Rollers on a panel conveyor turn on fixed 15.9 mm axles, each with an M8 thread in its end. This piece holds one axle end 43 mm above the top of a 63.5 mm high steel rail, and is fixed to the rail's upright side. Allow 500 N downward, 300 N along the line from the drive belts, and 100 N along the axle. Positions may stray by half a millimetre when the frame is welded, yet the axles must still go in. Hands pass close by when panels are cleared. Each workstation has 38 of them, or 456 a year.

A flat upright plate is enough: its lower end is welded to the rail and its upper end takes a screw into the axle. It is laser cut from 6.35 mm S235, tumbled and painted with the frame.

The plate is 36 mm wide and reaches 40 mm down the rail's side, which gives the weld good length. At the rail's top edge, 300 N along the line bends it with 300 x 43 / 1,370 = 9 MPa. The 100 N along the axle acts across the thin direction and gives 18 MPa.

The hole is 9 mm for the M8 screw, so the axle can shift by 0.5 mm each way when welding has moved the lug. Round corners of 17 mm make the top almost a half circle about the hole, which leaves nothing sharp beside the rollers.

The part in build123d (millimetres):

```python
"""Axle lug. Carries a roller's axle.

The origin is on the axle's middle line, with y up and z through the plate; the rail's top is at y = -43.
ROLLER_Z and LUG_FOOT are heights above the floor.
"""

from math import acos, cos, radians, sin, tan
from build123d import *

BRACKET_T = 6.35
ROLLER_Z = 933
LUG_FOOT = 850
LUG_W = 36
CLEARANCE = {3: 3.4, 4: 4.5, 5: 5.5, 6: 6.6, 8: 9, 10: 11, 12: 13.5, 16: 17.5}
ADD, CUT = Mode.ADD, Mode.SUBTRACT


def polar(r, angle):
    return r * cos(radians(angle)), r * sin(radians(angle))


def on_z(x=0, y=0, z=0, angle=0):
    return Plane((x, y, z), (*polar(1, angle), 0), (0, 0, 1))


def outline(points, r=0):
    """A face through corners (x, y), or (x, y, radius) where a corner has a radius of its own."""
    spots, bends, edges = [Vector(*p[:2]) for p in points], [], []
    for k, b in enumerate(spots):
        radius = points[k][2] if len(points[k]) > 2 else r
        u, v = (spots[k - 1] - b).normalized(), (spots[(k + 1) % len(spots)] - b).normalized()
        half = acos(max(-1, min(1, u.dot(v)))) / 2
        bends.append((b + u * (radius / tan(half)), b + (u + v).normalized() * (radius / sin(half) - radius), b + v * (radius / tan(half))) if radius else (b,))
    for bend, following in zip(bends, bends[1:] + bends[:1]):
        if len(bend) == 3:
            edges.append(Edge.make_three_point_arc(*bend))
        if (following[0] - bend[-1]).length > 1e-6:
            edges.append(Edge.make_line(bend[-1], following[0]))
    return Face(Wire(edges))


def disc(d, x=0, y=0):
    return Face(Wire.make_circle(d / 2, on_z(x, y)))


def prism(at, faces, z0, z1, mode=ADD):
    faces = faces if isinstance(faces, list) else [faces]
    extrude([face.moved(at.offset(z0).location) for face in faces], z1 - z0, at.z_dir, mode=mode)


def machine(features):
    for feature in features:
        add(feature.solids(), mode=CUT)


def screw_holes(points, m):
    return [disc(CLEARANCE[m], *p) for p in points]


shape = outline([(-LUG_W / 2, LUG_FOOT - ROLLER_Z, 2), (LUG_W / 2, LUG_FOOT - ROLLER_Z, 2), (LUG_W / 2, LUG_W / 2), (-LUG_W / 2, LUG_W / 2)], LUG_W / 2 - 1)
thickness = BRACKET_T
cutouts = screw_holes([(0, 0)], 8)
holes = ()

with BuildPart() as piece:
    prism(Plane.XY, shape, 0, thickness)
    if cutouts:
        prism(Plane.XY, list(cutouts), 0, thickness, CUT)
    machine(holes)

result = piece.part
```
